Design the rotating carrier between two planetary stages; 200 are needed a year. Its z = 0 lies at the front of its own stage, with the motor toward +z. Three planets, 20.8 mm across and 10 mm wide, turn on hardened 6 mm pins, 20 mm long, at a radius of 19.2 mm. With their washers and play they need the length from z = 7 to 18.3. A separate plate, 3 mm thick, holds the pins' other ends. The ring gear round them is 56.2 mm inside.

Toward −z the carrier drives the next stage's sun: 10 mm bore, 11 mm wide, 3 mm key, from z = −17 to −6. A 6 mm pilot beyond it, to z = −24.5, runs in a bush. In the carrier's own middle a flanged bush of 10 mm, with 4 mm of its length in the hole, supports the motor-side shaft, whose sun, 20.8 mm across, drives the planets from z = 7 to 18. It runs in grease at 712 rpm, with a peak of 1.8 N m.

Shaft and planet carrier are one piece, so sun, pilot and pins keep their positions without a joint. I turn it from 42CrMo4, shaft first and then the disc, and mill the bays, pin holes and keyway.

The body is 50 mm across and clears the ring by 3.1 mm. Three 23 mm bays take the 20.8 mm planets. What stands between them forms three posts, more than 10 mm thick, which end at z = 18.3. The plate stops on them, so the planets' play doesn't depend on how far it is pressed.

Each pin hole is 5.975 mm, a press fit, and ends on a step with a 4 mm hole through it. The step sets the pin's depth. Each pin carries only 1.8/3/0.0192 = 31 N.

The bush sits in a blind 10 mm hole that runs 2.5 mm into the 17 mm neck, where 3.5 mm of wall remains. A groove in front of the sun takes a circlip.

The model, in CadQuery:

```python
"""First carrier."""

import math
import cadquery as cq

RING_L = 24  # length of a stage; the next one starts this far toward -z
EDGE = 0.5
SLIP = 0.02  # play under a keyed hub
POINT = math.tan(math.radians(20))  # rise of a 140 degree drill's point
SHAFT_CLIPS = {10: (1, 9.6, 3.3, 1.8, 1.5, 2.4), 15: (1, 14.3, 3.6, 2.2, 1.7, 3.3), 17: (1, 16.2, 3.8, 2.3, 1.7, 3.3), 20: (1.2, 19, 4, 2.6, 2, 3.6)}
CLIP_PLAY = 0.1
KEYS = {10: (3, 3, 8, 1.8, 1.4), 11: (4, 4, 16, 2.5, 1.8), 15: (5, 5, 10, 3, 2.3), 30: (8, 7, 0, 4, 3.3), 48: (10, 8, 32, 5, 3.3)}


def shaft_groove(d, z, side):
    """Circlip groove (floor, from, width) for a ring that bears on a face at z from that side."""
    width = SHAFT_CLIPS[d][0] + CLIP_PLAY
    return SHAFT_CLIPS[d][1], z - width * (side < 0), width


PLANET_M = 0.8
SUN_Z = 24
PLANET_Z = 24
PLANETS = 3
PLANET_R = PLANET_M * (SUN_Z + PLANET_Z) / 2
CARRIER_D = 50
CARRIER_T = 7
CARRIER_PLATE_T = 3
PIN_D = 6
PIN_L = 20
PIN_HOLE = 5.975
WASHER_T = 0.5
PLANET_W = 10
PLANET_PLAY = 0.15
PLANET_AT = CARRIER_T + WASHER_T + PLANET_PLAY
CARRIER_PLATE_AT = PLANET_AT + PLANET_W + PLANET_PLAY + WASHER_T  # it stops on three posts between the planets' bays
PIN_AT = CARRIER_PLATE_AT + CARRIER_PLATE_T - PIN_L
PIN_STOP_D = 4
BAY_D = 23
SUN_BORE, SUN_AT, SUN_W, SUN_STUB = 10, CARRIER_T, 11, 5
BUSH_D = 10
BUSH_AT = 2.5
BUSH_HOLE_END = -2.5
CARRIER_BODY = (CARRIER_D, 0, CARRIER_PLATE_AT)
CARRIER_INSIDE = [(BUSH_D, BUSH_HOLE_END, BUSH_AT, 0, 0.3), (24, BUSH_AT, CARRIER_PLATE_AT)]


def sun_stub(stage):
    """Pilot and sun seat of a shaft whose sun works in the stage that starts at z = stage."""
    return [(PIN_D - 0.04, stage - 0.5, stage + SUN_STUB), (SUN_BORE - SLIP, stage + SUN_STUB, stage + SUN_AT + SUN_W, 0.3, 0)]


FIRST_CARRIER_OUTSIDE = [*sun_stub(-RING_L), (17, SUN_AT + SUN_W - RING_L, 0), CARRIER_BODY]
FIRST_CARRIER_GROOVES = [shaft_groove(10, SUN_AT - RING_L, -1)]
SUN_KEY_AT = SUN_AT + SUN_W / 2


def contour(steps, inside=False):
    """The corners (r, z) of a turned outside or bore, with a chamfer on each edge that stands out."""
    side, points = -1 if inside else 1, []
    for k, (d, z0, z1, *chamfers) in enumerate(steps):
        rises = [side * (d - steps[n][0]) / 2 if 0 <= n < len(steps) else math.inf for n in (k - 1, k + 1)]
        c0, c1 = (max(min(c, rise), 0) for c, rise in zip(chamfers or (EDGE, EDGE), rises))
        for point in (d / 2 - side * c0, z0), (d / 2, z0 + c0), (d / 2, z1 - c1), (d / 2 - side * c1, z1):
            if not points or math.dist(point, points[-1]) > 1e-6:
                points.append(point)
    return points


def bore_contour(outside, inside):
    """The same for the bore of a piece; where it is solid, the contour runs along the axis."""
    z0, z1 = outside[0][1], outside[-1][2]
    before = [(0, z0, inside[0][1], 0, 0)] if inside[0][1] > z0 else []
    after = [(0, inside[-1][2], z1, 0, 0)] if inside[-1][2] < z1 else []
    return contour([*before, *inside, *after], inside=True)


def key_seat(d, z):
    """The floor of the keyway in a shaft d: x along the shaft, z outward."""
    return cq.Plane(origin=(d / 2 - KEYS[d][3], 0, z), xDir=(0, 0, 1), normal=(1, 0, 0))


def shaft_keyway(d, z):
    return cq.Workplane(key_seat(d, z)).slot2D(KEYS[d][2], KEYS[d][0]).extrude(10)


PIN_MOUTH = PIN_D + 0.6

outside = FIRST_CARRIER_OUTSIDE
grooves = FIRST_CARRIER_GROOVES
keyway = shaft_keyway(SUN_BORE, SUN_KEY_AT - RING_L)

body = (
    cq.Workplane("XZ")
    .polyline([*contour(outside), *reversed(bore_contour(outside, CARRIER_INSIDE))])
    .close()
    .revolve(360, (0, 0), (0, 1))
)
for floor, z, width in grooves:
    body = body.cut(cq.Workplane("XY", origin=(0, 0, z)).circle(floor / 2 + 10).circle(floor / 2).extrude(width))

point_r = BUSH_D / 2 - 0.5
point_h = point_r * POINT
body = body.cut(cq.Workplane(obj=cq.Solid.makeCone(0, point_r, point_h, pnt=cq.Vector(0, 0, BUSH_HOLE_END - point_h))))

result = (
    body.copyWorkplane(cq.Workplane("XY", origin=(0, 0, CARRIER_T)))
    .polarArray(PLANET_R, 0, 360, PLANETS)
    .circle(BAY_D / 2)
    .cutBlind(CARRIER_PLATE_AT)
    .polarArray(PLANET_R, 0, 360, PLANETS)
    .cskHole(PIN_HOLE, PIN_MOUTH, 90, depth=CARRIER_T - PIN_AT)
    .polarArray(PLANET_R, 0, 360, PLANETS)
    .hole(PIN_STOP_D, CARRIER_T)
    .cut(keyway)
)
```
